When a hob burner is turned right down, all its gas passes this adjusting screw. The fitter sets the low flame with it, from above. Depths are from the tap's upper face.

- Hole: 4.8 mm wide to 5.5 mm deep, M4 x 0.5 to 9.2 mm, a 3.5 mm chamber to 11.1 mm, then a 1.5 mm hole whose edge lies 11.7 mm deep. Gas flows from the chamber down through that hole.
- Opening: adjustable finely from closed to 0.7 mm²; the smallest burner needs only 0.12 mm².
- A cover lies on the upper face and overlaps the hole, so the screw must stay below that face at every setting. It must be impossible to unscrew by mistake.
- No leak to the outside at 150 mbar, at any setting.
- A small flat screwdriver turns it.
- Four per hob, 240,000 a year.

Fine setting decides the shape. The tip is a slim needle, 10° a side, that enters the 1.5 mm hole. Lifted 0.15 mm it opens 0.12 mm², and lifted 0.9 mm about 0.67 mm². At 0.5 mm pitch that is a third of a turn and nearly two turns, so even the smallest flame can be set by hand.

The screw is 11.6 mm long, turned from brass C360 bar and slotted 1 mm wide. Screwed home, its head lies 1.2 mm below the tap's face. It can rise that far and then meets the cover, with the thread still engaged.

The 4.7 mm head has a groove of 3.15 mm diameter for a 3 x 1 mm O-ring. In the 4.8 mm bore the ring is squeezed by 17 %, which seals and also holds the setting by friction. A relief under the head lets the thread be cut cleanly.

CAD program (FreeCAD, mm):

```python
"""Bypass screw, tip down; the tap's upper face lies at z = 46. It sets the low flame, and is reached through the hob's glass with the knob and the spindle's seal in the glass off. The cover's corner keeps it from coming out."""

from math import radians, tan
import FreeCAD as App
import Part
from FreeCAD import Vector

TAP_TOP = 46
BYPASS_THREAD = (4, 0.5)
BYPASS_BORE = 4.8
BYPASS_TOP = TAP_TOP - 1.2
BYPASS_TAP = 9.2
CHAMBER_DEPTH = 11.1
NEEDLE_SEAT = 1.5
NEEDLE_ANGLE, NEEDLE_ROOT, NEEDLE_HEAD, NEEDLE_RELIEF, NEEDLE_GLAND, NEEDLE_SLOT = 10, 3.3, 3.8, 1.2, (3.15, 1.4), 1
POINT = tan(radians(31))  # slope of a drill's point


def turned(profile):
    """A solid of revolution about Z, from (radius, z) corners."""
    corners = [Vector(r, 0, z) for r, z in profile]
    face = Part.Face(Part.makePolygon(corners + corners[:1]))
    return face.revolve(Vector(0, 0, 0), Vector(0, 0, 1), 360)


def ring(inner, outer, z0, z1):
    base = Vector(0, 0, z0)
    return Part.makeCylinder(outer / 2, z1 - z0, base).cut(Part.makeCylinder(inner / 2, z1 - z0, base))


def needle_profile():
    """The bypass screw from its tip up, as screwed home on its seat."""
    seat = TAP_TOP - CHAMBER_DEPTH - (BYPASS_THREAD[0] - BYPASS_THREAD[1] - NEEDLE_SEAT) / 2 * POINT
    needle = [(d / 2, seat + (d - NEEDLE_SEAT) / 2 / tan(radians(NEEDLE_ANGLE))) for d in (1.1, 2)]
    r, head, start = BYPASS_THREAD[0] / 2, BYPASS_BORE / 2 - 0.05, TAP_TOP - BYPASS_TAP + 0.6
    return [*needle, (1, start), (r - 0.4, start), (r, start + 0.4), (r, BYPASS_TOP - NEEDLE_HEAD), (head, BYPASS_TOP - NEEDLE_HEAD), (head, BYPASS_TOP)]


def needle_grooves():
    """Diameter, width and upper flank of the thread's relief and of the O-ring's gland."""
    return [(NEEDLE_ROOT, NEEDLE_RELIEF, BYPASS_TOP - NEEDLE_HEAD), (*NEEDLE_GLAND, BYPASS_TOP - NEEDLE_SLOT - 0.7)]


screw = turned([(0, needle_profile()[0][1]), *needle_profile(), (0, BYPASS_TOP)])
for d, width, z in needle_grooves():
    screw = screw.cut(ring(d, BYPASS_BORE, z - width, z))

slot = Part.makeBox(BYPASS_BORE, NEEDLE_SLOT, 2 * NEEDLE_SLOT, Vector(-BYPASS_BORE / 2, -NEEDLE_SLOT / 2, BYPASS_TOP - NEEDLE_SLOT))
result = screw.cut(slot).removeSplitter()
Part.show(result)
```
